Sheet skirts 2.5 mm thick hide the running gear of a shop-floor cart and come off for service. Each upper skirt screw, an M6 button head 10 mm long, needs an anchor on the painted welded frame, right behind the sheet. Measured from the screw's axis, twelve anchors a cart meet a frame member's underside 16 mm above; the other eight meet the upright edge of a corner post 15 mm to one side. The heaviest skirt weighs about 18 kg and hangs on four upper screws; allow 0.5 kN on one screw for knocks. The carts take 1,200 anchors a year.

Two kinds of seat would suggest two parts, but one rectangle serves both. It is 30 mm wide with the hole in the middle, so either side edge lies 15 mm from the screw and meets a post. Its top edge lies 16 mm above the hole and meets the frame member. The plate ends 10 mm below the hole, which makes it 26 mm high.

It is laser-cut from 6 mm S235, which welds to the frame without preparation. The thickness gives six turns of M6 thread, ample for 0.5 kN. A 10 mm screw passes the 2.5 mm skirt and the tab and stands 1.5 mm proud, so the whole thread is used. The blanks are small enough to tumble in bulk, which takes off the burrs before drilled and tapped pieces go to welding.

The part in FreeCAD (millimetres):

```python
"""Skirt tab."""

import FreeCAD as App
import Part
from FreeCAD import Vector

HEIGHT = 800
DECK_T = 10
GRID_H = 150
GRID_TOP = HEIGHT - DECK_T
GRID_LOW = GRID_TOP - GRID_H
TOP_SCREW_Z = 624
TAB_W, TAB_H, TAB_T = 30, 26, 6
t = TAB_T
hole_d = 6

plate = Part.makeBox(TAB_W, TAB_H, t, Vector(-TAB_W / 2, GRID_LOW - TOP_SCREW_Z - TAB_H, 0))
hole = Part.makeCylinder(hole_d / 2, t + 2, Vector(0, 0, -1))

result = plate.cut(hole)
Part.show(result)
```
